Please design the U-shaped track that holds the magnets of an ironless linear motor. One lies on each of the stage's two rails, mouth sideways. Measure from its seat, its mouth and its mid-length.

Each leg takes 44 magnets at a pitch of 17 mm, with alternating poles. They are 15 mm wide and 4.5 thick, reach from the mouth to 42 mm deep, and lie on 0.05 mm of glue. The two rows must face each other 10.9 mm apart, centred 14 mm above the seat.

The coil's fin is 10 mm thick and 205 long, and reaches 42.5 mm in. It travels 524 mm, and has to slide in through the track's end at assembly. Peak thrust is 298 N.

The rail's top is 50 mm wide. It has 25 M3 threads, 30 mm apart and 46.5 behind the mouth, and two 4 mm dowels at ±345 mm, 46.75 behind the mouth and 6 mm proud. We build 80 tracks a year, for a cleanroom.

The legs have to carry flux from each magnet to the next, so the track is mild steel. It is milled from bar, stress-relieved and ground, and nickel-plated against rust.

- **Section:** two magnets with their glue and the 10.9 mm gap need 20 mm between the legs. With legs of 4 mm the track is 28 mm high. I estimate just under 1.7 T in the legs between poles, still to be tested; legs of 3 mm would need 1.7 × 4 / 3 = 2.3 T, which is past saturation.
- **Depth:** the pocket is 43.5 mm deep, 1 mm past the fin's tip. The magnets end 0.5 mm before its 1 mm root radius.
- **Length:** 44 poles cover 748 mm; travel and fin need 524 + 205 = 729 mm.
- **Ends:** the pocket stops 1.5 mm short of each end. A slot 14 mm high lets the fin through there, with 2 mm to spare above and below.
- **Seat:** one dowel enters a round hole, the other a slot along the track, so an error in their spacing can't jam it.
- **Top:** shallow 3 mm holes locate the comb that spaces the magnets.

The model, in CadQuery:

```python
"""Gantry yoke. The pocket stops short of both ends; a slot there lets the fin in."""

import cadquery as cq

BOTH = (-1, 1)
CLEARANCE = {3: 3.4, 4: 4.5, 5: 5.5, 6: 6.6, 10: 11}
COUNTERBORE = {3: 6, 4: 7.5, 5: 9.5, 6: 11, 10: 18}
DOWEL_L = 12
DOWEL_FREE_D = 4.1
POLE = 17
GANTRY_POLES = 44
GANTRY_YOKE_L = 768
YOKE_W, YOKE_T, YOKE_DEPTH, YOKE_BEVEL = 50, 28, 43.5, 0.25
YOKE_LEG, YOKE_ROOT_R, YOKE_POCKET_R = 4, 1, 8.5  # the legs are pocketed for the magnets
YOKE_END_SLOT, YOKE_END_R = 14, 3
YOKE_SCREW_X = 46.5
YOKE_SCREW_SUNK = 3
YOKE_DOWEL_X = (YOKE_DEPTH + YOKE_W) / 2
YOKE_JIG_X, YOKE_JIG_D, YOKE_JIG_DEPTH = (5, 35), 3, 1.5
GANTRY_YOKE_SCREWS = [30 * k for k in range(-12, 13)]
GANTRY_YOKE_JIGS = [end * y for end in BOTH for y in (84, 188, 292)]
GANTRY_YOKE_DOWELS = (-345, 345)
YOKE_DOWEL_DEPTH, YOKE_DOWEL_SLOT = DOWEL_L / 2 + 1, 8  # the first dowel stands in a hole, the second in a slot along the track


def yoke(length, poles, screws, jigs, dowels):
    """Mouth on x = 0, spine toward +x, length along y."""
    pocket = (
        cq.Workplane("YZ", origin=(0, 0, YOKE_T / 2))
        .rect(poles * POLE + 2 * YOKE_POCKET_R, YOKE_T - 2 * YOKE_LEG)
        .extrude(YOKE_DEPTH)
        .edges("|X")
        .fillet(YOKE_POCKET_R)
        .faces(">X")
        .edges()
        .fillet(YOKE_ROOT_R)
    )
    channel = (
        cq.Workplane("XY")
        .box(YOKE_W, length, YOKE_T, centered=(False, True, False))
        .faces(">Z")
        .edges()
        .chamfer(YOKE_BEVEL)
        .cut(pocket)
    )
    top = cq.Workplane("XY", origin=(0, 0, YOKE_T))
    return (
        channel.copyWorkplane(top)
        .pushPoints([(YOKE_SCREW_X, y) for y in screws])
        .cboreHole(CLEARANCE[3], COUNTERBORE[3], YOKE_SCREW_SUNK)
        .copyWorkplane(top)
        .pushPoints([(x, y) for x in YOKE_JIG_X for y in jigs])
        .hole(YOKE_JIG_D, YOKE_JIG_DEPTH)  # for the pins of the comb that spaces the magnets
        .copyWorkplane(cq.Workplane("XY"))
        .pushPoints([(YOKE_DOWEL_X, dowels[0])])
        .circle(DOWEL_FREE_D / 2)
        .cutBlind(YOKE_DOWEL_DEPTH)
        .copyWorkplane(cq.Workplane("XY"))
        .pushPoints([(YOKE_DOWEL_X, dowels[1])])
        .slot2D(YOKE_DOWEL_SLOT, DOWEL_FREE_D, 90)
        .cutBlind(YOKE_DOWEL_DEPTH)
    )


pocketed = yoke(GANTRY_YOKE_L, GANTRY_POLES, GANTRY_YOKE_SCREWS, GANTRY_YOKE_JIGS, GANTRY_YOKE_DOWELS)
end_slot = (
    cq.Workplane("XY", origin=(0, 0, YOKE_T / 2))
    .box(2 * YOKE_DEPTH, GANTRY_YOKE_L, YOKE_END_SLOT)
    .edges("|Y")
    .fillet(YOKE_END_R)
)

result = pocketed.cut(end_slot)
```
